One person rolls 76 kg gas cylinders, up to 232 across, into a cabinet over a ramp that folds up inside it. Datum: the ramp's pivot axis, at the cabinet's middle.

- The cabinet floor lies 24 below the axis and ends 71 in front of it. A sill before it, 39 below the axis, reaches 112 in front. The room's floor is 124 below.
- Cylinder tracks: 200 to each side.
- Pivots: 10 mm shoulder screws. Friction linings, 28 across, face inward 330 to each side. Springs press the ramp on them with 1510 N. Friction holds at least 11 Nm.
- A door strike stands on the floor 65 left: 50 wide, 14 high, from 65 in front of the axis to 10 behind.
- Folded, it must stand by itself between 24 in front of the axis and 89 behind.
- 400 a year.

Strength and weight pull against each other, because the pivots hold only 11 Nm. At 20 degrees a 290 mm slope reaches the room floor, and the ramp weighs about 10 Nm on its pivots.

The plate is 3 mm. A 750 N cylinder at mid-span gives 54 Nm; over 200 mm of width that is 181 MPa. Mild DC01 could take a set, so I use S355, laser cut, bent with a 6 mm inside radius and powder coated.

An 82 mm flat bridge lies on the cabinet floor and runs past its edge before the slope begins. The sides turn up into ears, 660 mm apart outside, with 10.8 mm pivot holes. Each ear has a straight heel edge 24 mm from the axis. At 120 degrees of fold the heels stand on the floor, with the ramp leaning back past its pivot.

A notch 62 mm wide clears the strike. A 110 × 32 mm hand hole lies near the lip, whose corners are rounded to 15 mm.

CAD program (build123d, mm):

```python
"""Ramp. As let down, about its pivot. Friction holds it at any angle; folded, it leans past the pivot and stands on the heels of its ears."""

import math
from build123d import *

THICK = 3
CATCH_X = 65
CATCH_Y = 72
STRIKE_W = 50
STRIKE_Y = (-25, -12, 14, 26, 50)  # the door strike's edges and bends, front to rear, from the door pin that it catches; CATCH_Y and RAMP_Y count from the sill's front
RAMP_Y, RAMP_RISE, RAMP_W, RAMP_BRIDGE, RAMP_L, RAMP_SLOPE, RAMP_FOLD, EAR_L = 112, 24, 660, 82, 290, 20, 120, 50
RAMP_R = 6
HEEL_L = 50
EAR_HOLE = 10.8
HAND_HOLE = (110, 32)
HAND_Y = 60
OUT = (0, -1, 0)
EAST = (1, 0, 0)


def sin(angle):
    return math.sin(math.radians(angle))


def cos(angle):
    return math.cos(math.radians(angle))


def folded(t, *points):
    """Section of a folded sheet, which lies left of the line through the points. A third number is that corner's radius."""
    face = [Vector(*p[:2]) for p in points]
    left = [(b - a).normalized().rotate(Axis.Z, 90) for a, b in zip(face, face[1:])]
    back = [p + (a + b) * (t / (1 + a.dot(b))) for p, a, b in zip(face, left[:1] + left, left + left[-1:])]
    turns = [1 if a.cross(b).Z > 0 else -1 for a, b in zip(left, left[1:])]
    with BuildSketch() as section:
        Polygon(*face, *back[::-1], align=None)
        for point, turn, near, far in zip(points[1:], turns, face[1:], back[1:]):
            radius = point[2] if len(point) > 2 else 2 * t if turn > 0 else t
            fillet(section.vertices().sort_by_distance(near)[0], radius)
            fillet(section.vertices().sort_by_distance(far)[0], radius - turn * t)
    return section.sketch


def block(plane, u, v, depth, radius=0, mode=Mode.ADD):
    """A rectangle over the ranges u and v, extruded from the plane."""
    with BuildSketch(plane) as outline:
        with Locations((sum(u) / 2, sum(v) / 2)):
            Rectangle(u[1] - u[0], v[1] - v[0])
        if radius:
            fillet(outline.vertices(), radius)
    extrude(outline.sketch, depth, mode=mode)


def span(size, middle=0):
    return middle - size / 2, middle + size / 2


def pierce(plane, d, points, reach=THICK):
    """Holes through the sheet that lies at the plane."""
    with BuildSketch(plane) as holes:
        with Locations(*points):
            Circle(d / 2)
    extrude(holes.sketch, reach, both=True, mode=Mode.SUBTRACT)


def ramp_slope():
    """The underside of the slope, with its origin at the lip and y uphill."""
    return Plane((0, -RAMP_BRIDGE - RAMP_L * cos(RAMP_SLOPE), -RAMP_RISE - RAMP_L * sin(RAMP_SLOPE)), EAST, (0, -sin(RAMP_SLOPE), cos(RAMP_SLOPE)))


x, z, heel = RAMP_W / 2, -RAMP_RISE, RAMP_FOLD - 90
lip = tuple(ramp_slope().origin)[1:]
touch = (RAMP_RISE * cos(heel), RAMP_RISE * sin(heel))
bend = RAMP_R + THICK
root = z + bend
with BuildPart() as ramp:
    extrude(Plane.YZ * folded(THICK, lip, (-RAMP_BRIDGE, z, RAMP_R), (0, z)), x - bend, both=True)
    fillet(ramp.edges().filter_by(lambda edge: abs(edge.length - THICK) < 0.01).sort_by(Axis.Y)[:2], 15)
    extrude(Plane.XZ * folded(THICK, (-x, root + 1), (-x, z, bend), (x, z, bend), (x, root + 1)), EAR_L, dir=OUT)
    with BuildSketch(Plane.YZ.offset(-x), Plane.YZ.offset(x - THICK)) as ear:
        Polygon((-EAR_L, root), (0, root), (12, root + 2), touch, (touch[0] - HEEL_L * sin(heel), touch[1] + HEEL_L * cos(heel)), (-EAR_L, 0), align=None)
        fillet(ear.vertices().sort_by(Axis.Y)[-1], 4)
    extrude(amount=THICK)
    pierce(Plane.YZ, EAR_HOLE, [(0, 0)], x)
    block(Plane.XY.offset(z), span(STRIKE_W + 12, -CATCH_X), (CATCH_Y + STRIKE_Y[0] - 2 - RAMP_Y, 10), THICK, 4, Mode.SUBTRACT)  # room for the strike
    with BuildSketch(ramp_slope()):
        with Locations((0, HAND_Y)):
            SlotOverall(*HAND_HOLE)
    extrude(amount=THICK, mode=Mode.SUBTRACT)

result = ramp.part
```
